On the two motors of a racing quadcopter that turn clockwise seen from above, something must clamp the propeller and stay tight. From the motor's propeller seat, a left-handed M5 × 0.8 stud rises 10.5 mm through a hub 5.5 mm thick, 12.5 mm across and bored 5.1 mm; the drive torque peaks at 31 mN·m and the blades lift with 2.7 N. Nothing may stand more than 18.2 mm above the seat, staff change propellers at the trackside with a simple hand tool, and the 4,000 needed each year must not be mistaken for the plain right-handed ones on the other motors.

With a left-hand thread, the drag of a clockwise propeller turns the nut tighter. It is turned from 6061-T6, tapped and anodised black, which marks the hand.

The stud leaves 5 mm above the hub. The thread is 6.2 mm deep, so the nut seats on the hub before the stud runs out of thread. Its base is 9 mm across, and after the 0.3 mm chamfer the bearing face runs from 5.1 to 8.4 mm diameter. With friction of 0.2 at a mean radius of 3.4 mm, one face carries 31 mN·m at a clamp force of 46 N, easily reached by hand.

Above the base the nut tapers to 6 mm and ends in a ball. A 1.5 mm cross hole takes any stiff pin as a tommy bar, and lies 0.75 mm clear of the drilled bore. That needs the bore's flat floor, 7.5 mm deep, so a flat-bottomed drill finishes it: the point of an ordinary 118° drill would reach 1.26 mm further and break into the cross hole. The nut is 12 mm high, so its top stands 17.5 mm above the seat.

The part in CadQuery (millimetres):

```python
"""Propeller nut CW. Bullet nut, M5; left-handed on the clockwise motors, so that the propeller's drag tightens it.
z = 0 is the bearing face, on top of the hub and 5.5 mm above the motor's propeller seat."""

import cadquery as cq

M5 = 5
M5_CORE = 4.2
NUT_D, NUT_H, NUT_BASE_H, NUT_NECK_D, NUT_NECK_Z, NUT_CHAMFER = 9, 12, 3, 6, 8, 0.3
NUT_TAP_DEPTH, NUT_DRILL_DEPTH, TOMMY_D = 6.2, 7.5, 1.5

ball = NUT_NECK_D / 2
nut = (
    cq.Workplane("XZ")
    .moveTo(0, NUT_DRILL_DEPTH)
    .lineTo(M5_CORE / 2, NUT_DRILL_DEPTH)
    .lineTo(M5_CORE / 2, NUT_TAP_DEPTH)
    .lineTo(M5 / 2, NUT_TAP_DEPTH)
    .lineTo(M5 / 2, 0)
    .lineTo(NUT_D / 2 - NUT_CHAMFER, 0)
    .lineTo(NUT_D / 2, NUT_CHAMFER)
    .lineTo(NUT_D / 2, NUT_BASE_H)
    .lineTo(ball, NUT_NECK_Z)
    .lineTo(ball, NUT_H - ball)
    .tangentArcPoint((0, NUT_H), relative=False)
    .close()
    .revolve(360, (0, 0), (0, 1))
)

# for a tommy bar
tommy_hole = (
    cq.Workplane("XZ", origin=(0, 0, NUT_H - ball))
    .circle(TOMMY_D / 2)
    .extrude(NUT_D / 2, both=True)
)

result = nut.cut(tommy_hole)
```
